Last bending link of a robot wrist: it hangs on one side of the bending joint and carries the tool's drive.

Datum: wrist centre; x along the tool axis, y along the bending axis toward this part's support.

- Joint output: 110 across, face at y 104; twelve M10 threads on an 86 circle from 15°; dowel 6 at x 26, grease way 6 at x −24.
- Fixed beside it: drum 198 across to y 70; reducer 160 across to y 84, then 134 to y 99.
- Tool gear: pilot 118 × 9, flange face at x 275; sixteen M5 on a 131 circle from 11.25°; dowel 6 at radius 65.5, toward −y.
- Its motor, 106 across corners, and mounting plate, 108, go in from the front and fill x 114 to 266. Two cables with 18 mm plugs reach the motor.
- Cable clamp: stud M8 at x 108, on a face at y 120. Gauge pins, 8 across, set both axes to zero from below, at y 86 and at x 251.
- 50 kg at x 490; joint peak 960 N m, ±115°.
- 300 a year.

A cheek that flows into a drum, with no joint between them, is one sand casting. A356 aged to T6 keeps it light at the arm's end. One core forms the cheek's inner face, its pockets and the bore.

- The bore of 112 lets the mounting plate through. The drum round it is 146, so its wall is 17.
- A recess of 164 in the cheek clears the fixed reducer, and the face at y 72 runs 2 mm off the fixed drum.
- The cheek is about 150 high. Three pockets leave two slanting ribs between an upper and a lower wall, each about 16 thick. These walls stand 132 apart, so 960 N m puts about 7.3 kN on each. The floor is thinnest, about 4 mm, in the pockets' corners next to the drum.
- A slot of 36 × 20 in the floor lets plugs and cables through to the motor.
- Both seats are milled after ageing. The M5 threads are 12 deep, over twice their diameter.

The part in CadQuery (millimetres):

```python
"""Hand. Its origin is the wrist centre, but y runs the other way from the brief's: the cheek lies toward -y."""

import cadquery as cq
from math import copysign, cos, pi, radians, sin, tan

DRAFT, STOCK = 1.5, 3  # on castings
LEAD = 0.8  # lead-in chamfer
EDGE = 0.4  # off the cut edges that a hand meets
METRIC = {5: (0.8, 4.2), 8: (1.25, 6.8)}  # pitch, core
M10_CLEAR, M10_SINK = 11, 17.5
DRILL_POINT, JIG_POINT = 140, 118  # degrees, of carbide and of HSS drills
REAM_SPARE = 0.6  # drilled beyond a reamer's end
PLUG_PITCH = 1
PLUG_TAP = 9  # a grease way is tapped no deeper, so that its plug can't run through
ZERO_PIN = 8  # diameter and depth of the holes for the gauges that set the axes to zero
SMALL_DOWEL = 6
DOWEL_LENGTH = 20
CLAMP_STUD = 9
WRIST_D = 198
J5_OUT, J5_OUTPUT = 110, 104
J6_PILOT, J6_PILOT_T = 118, 9
HAND_FACE, HAND_BACK, HAND_RECESS = 72, 124, 164
CHEEK_SPREAD = 40
CHEEK_ROWS = [(20, -119, -76, 75), (65, -118, -74, 75), (110, -117, -64, 75), (155, -114, -56, 75), (200, -106, -50, 74), (236, -95, -36, 69), (268, -73, -20, 44)]  # x, outer, inner, half height
CHEEK_CORNER, CHEEK_MIDDLE, CHEEK_FLOOR = [(104, 58), (200, 58), (200, 4)], [(112, -46), (180, 0), (112, 46)], -98  # pockets between two slanting ribs
CHEEK_PORT, CHEEK_PORT_AT, HOLD, HOLD_SPOTS = (36, 20), (178, -46), 6, [(124, -22), (124, 22)]
HAND_D, HAND_FROM, J6_SEAT, HAND_BORE, HAND_BLEND = 146, 205, 275, 112, 3
J5_ZERO_FROM_SEAM = 14


def circle_of(count, d, start=0):
    angles = [radians(start + 360 * k / count) for k in range(count)]
    return [(d / 2 * cos(a), d / 2 * sin(a)) for a in angles]


def pitch_at(level, x=0, z=0):
    """A face across J5, looking toward the cheek."""
    return cq.Plane((x, -level, z), (1, 0, 0), (0, -1, 0))


def inner_at(level, x=0, z=0):
    """A face across J5, looking away from the cheek."""
    return cq.Plane((x, -level, z), (1, 0, 0), (0, 1, 0))


def twist_at(level, y=0, z=0):
    """A face across J6, looking forward."""
    return cq.Plane((level, y, z), (0, 1, 0), (1, 0, 0))


def turned(*profile, on, arc=360):
    """A body of revolution about the plane's z through (diameter, z), or (diameter, z, radius)."""
    wire = cq.Wire.makePolygon([cq.Vector(d / 2, 0, z) for d, z, *_ in profile], close=True)
    for d, z, *radius in profile:
        if radius:
            corner = cq.Vector(d / 2, 0, z)
            wire = wire.fillet2D(radius[0], [v for v in wire.Vertices() if (v.Center() - corner).Length < 1e-5])
    body = cq.Workplane("XZ").add(wire).toPending().revolve(arc, (0, 0, 0), (0, 1, 0))
    return cq.Workplane(obj=body.val().moved(cq.Location(on)))


def point(d, angle):
    """The length of a drill's point."""
    return d / 2 / tan(radians(angle / 2))


def tapped(face, m, depth):
    pitch, core = METRIC[m]
    floor = -depth - 3 * pitch
    return turned((0, STOCK), (m, STOCK), (m, -depth), (core, -depth), (core, floor), (0, floor - point(core, DRILL_POINT)), on=face)


def reamed(face, d, depth, angle=DRILL_POINT):
    core, floor = d - 0.2, -depth - REAM_SPARE
    return turned((0, STOCK), (d, STOCK), (d, -depth), (core, -depth), (core, floor), (0, floor - point(core, angle)), on=face)


def grease_way(face, m, depth):
    core = m - PLUG_PITCH
    return turned((0, STOCK), (m, STOCK), (m, -PLUG_TAP), (core, -PLUG_TAP), (core, -depth), (0, -depth - point(core, JIG_POINT)), on=face)


def section(x, y0, y1, height, fullness):
    """A casting's outline across x: y0 to y1 at the parting z = 0, leaning in both ways."""
    middle, half, spans, edges = (y0 + y1) / 2, (y1 - y0) / 2, 18, []
    lean = tan(radians(2 * DRAFT))
    for side in (1, -1):
        fine = []
        for k in range(401):
            across, rise = cos(k * pi / 400), abs(sin(k * pi / 400)) * (0 < k < 400)
            y = middle + half * copysign(abs(across) ** (2 / fullness), across)
            z = height * rise ** (2 / fullness)
            fine.append(cq.Vector(x, y - lean * z * across, side * z))
        run = [0]
        for a, b in zip(fine, fine[1:]):
            run.append(run[-1] + (b - a).Length)
        points = [fine[0]]
        for k in range(1, spans):
            s = run[-1] * k / spans
            i = sum(r <= s for r in run) - 1
            points.append(fine[i] + (fine[i + 1] - fine[i]) * ((s - run[i]) / (run[i + 1] - run[i])))
        points.append(fine[-1])
        ways = [cq.Vector(0, -lean, way * side).normalized() * (run[-1] / spans) for way in (1, -1)]
        edges.append(cq.Edge.makeSpline(points, tangents=ways, parameters=list(range(spans + 1)), scale=False))
    return cq.Wire.assembleEdges(edges)


# the cheek, and the disc on J5 with draft both ways from the parting
cheek = cq.Workplane(obj=cq.Solid.makeLoft([section(x, outer, inner, half, 5) for x, outer, inner, half in CHEEK_ROWS]))
lean = WRIST_D * tan(radians(DRAFT))
back, front = -HAND_BACK, STOCK + 2 - HAND_FACE
mould = (
    cq.Workplane("YZ", origin=(-WRIST_D, 0, 0))
    .polyline([(back, 0), (back + lean, -WRIST_D), (front - lean, -WRIST_D), (front, 0), (front - lean, WRIST_D), (back + lean, WRIST_D)])
    .close()
    .extrude(2 * WRIST_D)
)
disc = turned(
    (0, HAND_FACE - 2 * STOCK), (WRIST_D, HAND_FACE - 2 * STOCK), (WRIST_D, HAND_BACK - 1, 14), (0, HAND_BACK + 6), on=pitch_at(0)
).intersect(mould)
casting = cheek.union(disc)

# the barrel on J6, blended into the cheek where they meet
barrel = turned((0, HAND_FROM - 3), (HAND_D, HAND_FROM, 6), (HAND_D, J6_SEAT + 2 * STOCK), (0, J6_SEAT + 2 * STOCK), on=twist_at(0))
own_edges = cq.Compound.makeCompound(casting.edges().vals() + barrel.edges().vals())
hand = (
    casting.union(barrel)
    .edges()
    .filter(lambda e: own_edges.distance(cq.Vertex.makeVertex(*e.positionAt(0.5).toTuple())) > 0.01)
    .fillet(HAND_BLEND)
)

# boss for the harness clamp
clamp_face = pitch_at(120, 108)
hand = hand.union(turned((0, -6), (20, -6), (20 - 12 * tan(radians(30)), 0), (0, 0), on=clamp_face))

# pockets and port in the cheek
inside = cq.Workplane("XZ", origin=(0, -40, 0))
corner = inside.polyline(CHEEK_CORNER).close().extrude(-CHEEK_FLOOR - 40).edges("|Y").fillet(4)
middle = (
    cq.Workplane("XZ", origin=(0, -40, 0)).polyline(CHEEK_MIDDLE).close().extrude(-CHEEK_FLOOR - 40).edges("|Y").fillet(6)
)
port = cq.Workplane("XZ", origin=(CHEEK_PORT_AT[0], -40, CHEEK_PORT_AT[1])).slot2D(*CHEEK_PORT).extrude(HAND_BACK - 40)
hold = cq.Workplane("XZ", origin=(0, CHEEK_FLOOR + 1, 0)).pushPoints(HOLD_SPOTS).circle(HOLD / 2).extrude(HAND_BACK + STOCK + CHEEK_FLOOR + 1)
hand = hand.cut(corner).cut(corner.mirror("XY")).cut(middle).cut(port).cut(hold)

# inner face with the seat of J5's reducer
recess, seat = HAND_FACE + 4 - J5_OUTPUT, HAND_FACE - J5_OUTPUT
hand = hand.cut(
    turned(
        (0, 14), (WRIST_D + 8, 14), (WRIST_D + 8, 0),
        (HAND_RECESS + 2 * LEAD, 0), (HAND_RECESS, -LEAD), (HAND_RECESS, recess),
        (J5_OUT + 2 * LEAD, recess), (J5_OUT, recess - LEAD), (J5_OUT, seat), (0, seat),
        on=inner_at(HAND_FACE),
    )
)

# front face with the seat of J6's reducer, and the bore behind it
hand = hand.cut(
    turned(
        (0, 3 * STOCK), (HAND_D + 4, 3 * STOCK), (HAND_D + 4, 0),
        (J6_PILOT + 2 * LEAD, 0), (J6_PILOT, -LEAD), (J6_PILOT, -J6_PILOT_T - 2),
        (HAND_BORE, -J6_PILOT_T - 2), (HAND_BORE, HAND_FROM - 12 - J6_SEAT), (0, HAND_FROM - 12 - J6_SEAT),
        on=twist_at(J6_SEAT),
    )
)

# broken edges of the disc and of the barrel
spread = radians(CHEEK_SPREAD)
disc_rim = cq.Plane((0, -HAND_FACE, 0), (cos(spread), 0, -sin(spread)), (0, 1, 0))
for face, d, arc in [(disc_rim, WRIST_D, 360 - 2 * CHEEK_SPREAD), (twist_at(J6_SEAT), HAND_D, 360)]:
    hand = hand.cut(turned((d - 4 * EDGE, EDGE), (d + 2 * EDGE, EDGE), (d + 2 * EDGE, -2 * EDGE), on=face, arc=arc))

# sunk screws into J5's output, their mouths broken at the drafted back
for x, z in circle_of(12, 86, 15):
    level, floor = HAND_BACK - abs(z) * tan(radians(DRAFT)), HAND_BACK + 1 - 11
    hand = hand.cut(
        turned(
            (0, level + EDGE), (M10_SINK + 4 * EDGE, level + EDGE), (M10_SINK, level - EDGE), (M10_SINK, floor),
            (M10_CLEAR, floor), (M10_CLEAR, J5_OUTPUT - 1), (0, J5_OUTPUT - 1),
            on=pitch_at(0, x, z),
        )
    )

# screws of J6's reducer
for y, z in circle_of(16, 131, 11.25):
    hand = hand.cut(tapped(twist_at(J6_SEAT, y, z), 5, 12))

# dowels, grease way, clamp stud and zero holes
for tool in [
    reamed(inner_at(J5_OUTPUT, 26), SMALL_DOWEL, DOWEL_LENGTH / 2),
    reamed(twist_at(J6_SEAT, 65.5), SMALL_DOWEL, DOWEL_LENGTH / 2),
    grease_way(pitch_at(HAND_BACK, -24), 8, HAND_BACK + 1 - J5_OUTPUT),
    tapped(clamp_face, 8, CLAMP_STUD + 2),
    reamed(cq.Plane((0, -HAND_FACE - J5_ZERO_FROM_SEAM, -WRIST_D / 2), (1, 0, 0), (0, 0, -1)), ZERO_PIN, ZERO_PIN, JIG_POINT),
    reamed(cq.Plane((J6_SEAT - 24, 0, -HAND_D / 2), (1, 0, 0), (0, 0, -1)), ZERO_PIN, ZERO_PIN, JIG_POINT),  # the gauge of J6 also enters a dowel hole in the flange that carries the tool
]:
    hand = hand.cut(tool)

result = hand
```
